Please design the wheel that carries a small crawler on its rubber track, and also holds up the track's return run. All widths are from the wheel's middle plane.

The track's running face passes 65 mm from the axis. Two rows of steel guide horns stand 26 mm in from that face. Their outer sides are 35 mm from the middle at the root and 25 mm at the tip, and the wheel must straddle both rows. Side plates stand at 74 mm.

The wheel turns on two 6204 bearings (47 × 14 mm), outer faces at 45 mm. Beyond each sits a 47 × 7 mm lip seal, ending at 55 mm. A fixed flange, 50.8 mm in diameter, fills the space from 56 mm to the side plate.

A kerb can put 9.8 kN on one wheel. It runs in mud and gravel at about 120 rpm. 1,600 a year.

Straddling the horns makes this a spool: two treads of 130 mm diameter with a deep waist between. The gap is 78 mm wide at the treads, 4 mm clear of the horns on each side. The waist is 64 mm in diameter, which leaves 7 mm under the horn tips and 8.5 mm of iron round the bearing bore.

Ductile iron, sand cast, suits the shape and the shock. The mould parts along the axis, so the flanks lean 7° to let the pattern draw, with R6 at the waist. One core forms the bore and a recess in each face, 80 mm wide and 11 mm deep. The fixed flange sits in that recess, so the treads can run out to 66 mm and still leave 8 mm to the side plates.

The bore is turned straight through as an interference seat, since the outer rings turn under load. A circlip groove outside each bearing keeps it in.

The part in OpenSCAD (millimetres):

```openscad
// Roller.

$fn = 180;

roller_d = 130;
roller_w = 132;
roller_gap = 78;                       // gap and waist
waist_d = 64;
recess_d = 80;
recess_depth = 11;
flank_draft = 7;
waist_fillet = 6;
rim_chamfer = 2;
lead_in = 1;
roller_bearing = [20, 47, 14];
roller_clip = [49.5, 1.85, 1.75];
clip_u = 45;
seat_grip = 0.02;

function unit(v) = v / norm(v);

// Arc of radius r that rounds corner b between its neighbours a and c.
function fillet(a, b, c, r, steps = 16) =
    let (
        u = unit(a - b),
        v = unit(c - b),
        half = acos(u * v) / 2,
        centre = b + unit(u + v) * r / sin(half),
        from = b + u * r / tan(half) - centre,
        to = b + v * r / tan(half) - centre,
        start = atan2(from[1], from[0]),
        sweep = atan2(cross(from, to), from * to)
    )
    [for (i = [0 : steps])
        let (t = start + sweep * i / steps)
        centre + r * [cos(t), sin(t)]];

function point(corner) = [corner[0], corner[1]];

// Half section of a round piece; a corner is [radius, z] or [radius, z, fillet].
module section(corners) {
    n = len(corners);
    polygon([for (i = [0 : n - 1])
        let (b = corners[i])
        each is_undef(b[2])
            ? [point(b)]
            : fillet(point(corners[(i + n - 1) % n]), point(b),
                     point(corners[(i + 1) % n]), b[2])]);
}

// The corners of one half of a symmetric section, then their mirror images.
function both_ends(corners) = concat(
    corners,
    [for (i = [len(corners) - 1 : -1 : 0])
        let (c = corners[i])
        [c[0], -c[1], c[2]]]
);

// One half of a wheel's bore, from the middle out: bearing seat, circlip groove, seal seat.
function bore_corners(bearing, clip, clip_u, hub_u) =
    let (r = (bearing[1] - seat_grip) / 2)
    [
        [r, clip_u],
        [clip[0] / 2, clip_u],
        [clip[0] / 2, clip_u + clip[1]],
        [r, clip_u + clip[1]],
        [r, hub_u - lead_in],
        [r + lead_in / 2, hub_u]
    ];

roller_hub_u = roller_w / 2 - recess_depth;
roller_bore = bore_corners(roller_bearing, roller_clip, clip_u, roller_hub_u);
waist_u = roller_gap / 2 - (roller_d - waist_d) / 2 * tan(flank_draft);

r = roller_d / 2;
face = roller_w / 2;

module roller() {
    rotate_extrude()
        section(both_ends(concat(roller_bore, [
            [recess_d / 2 - 2, roller_hub_u, 1],
            [recess_d / 2, face],
            [r - rim_chamfer, face],
            [r, face - rim_chamfer],
            [r, roller_gap / 2],
            [waist_d / 2, waist_u, waist_fillet]
        ])));
}

roller();
```
